Last gear in the wheel drive of a robot vacuum: it turns the axle. Two per robot, 120,000 a year. Distances run along the axle from the gearbox's back face.

- Driven by a pinion of module 0.6 with 12 teeth, shifted out by 0.4 module, on a centre distance of 18 mm. Ratio 4 to 1. The pinion's teeth span 2.4 to 7.2.
- On the pinion's shaft a larger wheel, of radius 13.6, begins at 7.2 and overlaps this gear.
- The axle has a hexagon, 6 mm across flats, from 2.6 to 7.0, then an 8 mm head.
- A bronze bush, 8 mm across, ends at 2.45 and takes the thrust.
- Torque: 0.47 N m at most, both ways, at about 87 rpm.
- Greased once, in a closed case; it should run quietly.

The centre distance and ratio call for 48 teeth of module 0.6, shifted in by 0.4 module to match the pinion. At 120,000 a year I mould it in acetal, which runs quietly with little grease.

The teeth are 4 mm wide, from 2.6 to 6.6. The peak load is 0.47 N m / 14.4 mm = 33 N. The inward shift leaves the teeth only 1.06 mm thick at the root, so the form factor is near 0.25. That gives 33/(4 x 0.6 x 0.25) = 55 MPa at the root. Acetal yields near 65 MPa, so it carries this for short peaks only, and only without a notch. Sharp corners at the roots would be such a notch, from which the teeth would crack, so the roots have a radius of 0.15 mm. The pinion's tips stay 0.24 mm off the root, so they clear it.

A hexagonal hole, 0.04 mm under size, presses onto the axle and takes torque both ways without slack. The hub, 10 mm across in the recess and 8.6 mm above the teeth, uses the hexagon's whole length but ends at 7.0, clear of the wheel above.

An annular recess 1.8 mm deep thins the web to 2.2 mm. It evens out the wall, so the rim shrinks round. The other face is flat and runs on the bush with 0.15 mm of play.

The model, in FreeCAD:

```python
"""Axle gear."""

import math
import FreeCAD as App
import Part
from FreeCAD import Vector

SHIFT, BACKLASH = 0.4, 0.1  # in modules
ROOT_R = 0.15  # rounds the corners at the teeth's roots, where acetal would crack
ARM_GEARS = [(0.5, 10, 44), (0.6, 12, 44), (0.6, 12, 48)]
ARM_WALL = 1.8
LOW_PLANE = (2.6, 6.6)
AXLE_HEX = 6
AXLE_HEAD_Z = 7


def polar(r, degrees, z=0):
    return Vector(r * math.cos(math.radians(degrees)), r * math.sin(math.radians(degrees)), z)


def disc(d, z0, z1):
    return Part.makeCylinder(d / 2, z1 - z0, Vector(0, 0, z0))


def toothed(module, teeth):
    """Involute teeth. A wheel is shifted in and has a gap on its x axis."""
    pitch, alpha = module * teeth / 2, math.radians(20)
    base, root, tip = pitch * math.cos(alpha), pitch - module * (1.25 + SHIFT), pitch + module * (1 - SHIFT)
    thickness = module * (math.pi / 2 - 2 * SHIFT * math.tan(alpha) - BACKLASH)

    def involute(angle):
        return math.tan(angle) - angle

    def half(r):
        return math.degrees(thickness / (2 * pitch) + involute(alpha) - involute(math.acos(base / r)))

    def arc(points, side):
        return Part.Arc(*[polar(r, side * angle) for r, angle in points[::side]]).toShape()

    foot, step = root + ROOT_R, 360 / teeth  # the flank ends at the foot, and the root's radius begins
    land, bend = half(foot) + math.degrees(ROOT_R / root), 1 - math.sqrt(0.5)
    flank = [(r, half(r)) for r in (tip, (foot + tip) / 2, foot)]
    corner = [
        (foot, half(foot)),
        (root + bend * ROOT_R, (1 - bend) * half(foot) + bend * land),
        (root, land),
    ]
    tooth = [
        arc(corner, -1),
        arc(flank, -1),
        Part.LineSegment(polar(tip, -half(tip)), polar(tip, half(tip))).toShape(),
        arc(flank, 1),
        arc(corner, 1),
        Part.LineSegment(polar(root, land), polar(root, step - land)).toShape(),
    ]
    edges = [edge.rotated(Vector(0, 0, 0), Vector(0, 0, 1), (k + 0.5) * step) for k in range(teeth) for edge in tooth]
    return Part.Face(Part.Wire(edges))


def regular(across_flats, sides, z):
    r = across_flats / 2 / math.cos(math.pi / sides)
    return Part.Face(Part.makePolygon([polar(r, (k % sides) * 360 / sides, z) for k in range(sides + 1)]))


module, _, teeth = ARM_GEARS[2]
gear = toothed(module, teeth).extrude(Vector(0, 0, LOW_PLANE[1] - LOW_PLANE[0]))
gear.translate(Vector(0, 0, LOW_PLANE[0]))

pocket = (LOW_PLANE[1] - 1.8, LOW_PLANE[1])
gear = gear.cut(disc(23.5, *pocket).cut(disc(10, *pocket)))
gear = gear.fuse(disc(8.6, LOW_PLANE[0], AXLE_HEAD_Z)).removeSplitter()
gear = gear.cut(regular(AXLE_HEX - 0.04, 6, ARM_WALL).extrude(Vector(0, 0, AXLE_HEAD_Z - ARM_WALL)))

result = gear.removeSplitter()
Part.show(result)
```
